Behind the HEPA filter of an air shower lies an upright air duct. Its outer side is a large flat cabinet wall, which would bulge and drum each time the fan starts. This part stiffens that wall from inside.
- Wall: 1.21 mm stainless sheet. The duct is 580 mm high between its floor and roof. Each half of the wall is 500 mm wide, from a flanged seam in the middle to the cabinet's corner.
- One stiffener per half, upright, 205 mm from the seam.
- Leave room for a 6 mm bead of sealant along the duct's floor.
- The duct is 132 mm deep and must stay open. The fan's outlet in its floor comes within 43 mm of one stiffener's centreline.
- Pressure: about 600 Pa, applied at every start.
- Air at −5 to 45 °C, up to 85% humidity.
- Quantity: 1200 a year.

The wall needs stiffness against 600 Pa without losing much of the duct. I chose a hat section folded from 1.21 mm stainless 304, the same sheet as the wall, so the two weld easily and don't corrode each other.

The hat is 15 mm high and takes about a ninth of the duct's depth. Its crown is 30 mm wide inside, and two 15 mm flanges give room for stitch welds on both sides. At 60 mm overall it stays 13 mm clear of the fan's outlet.

Each hat supports a strip about 250 mm wide, or 0.15 N/mm. Over 580 mm, with a second moment of about 4000 mm⁴, it bends by 5 × 0.15 × 580⁴ / (384 × 193,000 × 4000) = 0.3 mm. The stress is about 12 MPa, so a thicker section isn't needed.

It is 560 mm long. The 10 mm left at its foot lets the sealant run past unbroken.

The part in CadQuery (millimetres):

```python
"""Duct stiffener."""

import cadquery as cq

SKIN = 1.21
SIDE_HAT = (30, 15)
SIDE_HAT_H = 15
DUCT_HAT_L = 560


def hat(crown, flange, length, height, t):
    """A hat section along y, its flanges on z = 0."""
    half = [
        (crown / 2, height - t),
        (crown / 2, 0),
        (crown / 2 + flange, 0),
        (crown / 2 + flange, t),
        (crown / 2 + t, t),
        (crown / 2 + t, height),
    ]
    body = (
        cq.Workplane("XZ")
        .polyline(half + [(-x, z) for x, z in half[::-1]])
        .close()
        .extrude(length / 2, both=True)
    )

    def bends(e):
        return abs(e.Center().x) < (crown + flange) / 2

    # Inside radii are t, outside radii 2 t
    body = (
        body.edges("|Y")
        .filter(lambda e: bends(e) and t / 2 < e.Center().z < height - t / 2)
        .fillet(t)
    )
    return (
        body.edges("|Y")
        .filter(lambda e: bends(e) and not t / 2 < e.Center().z < height - t / 2)
        .fillet(2 * t)
    )


def side_stiffener(length):
    """Keeps the side wall from bulging and drumming when the fan starts. In the cabinet it stands upright, with y up."""
    return hat(*SIDE_HAT, length, SIDE_HAT_H, SKIN)


def make_duct_stiffener():
    return side_stiffener(DUCT_HAT_L)


result = make_duct_stiffener()
```
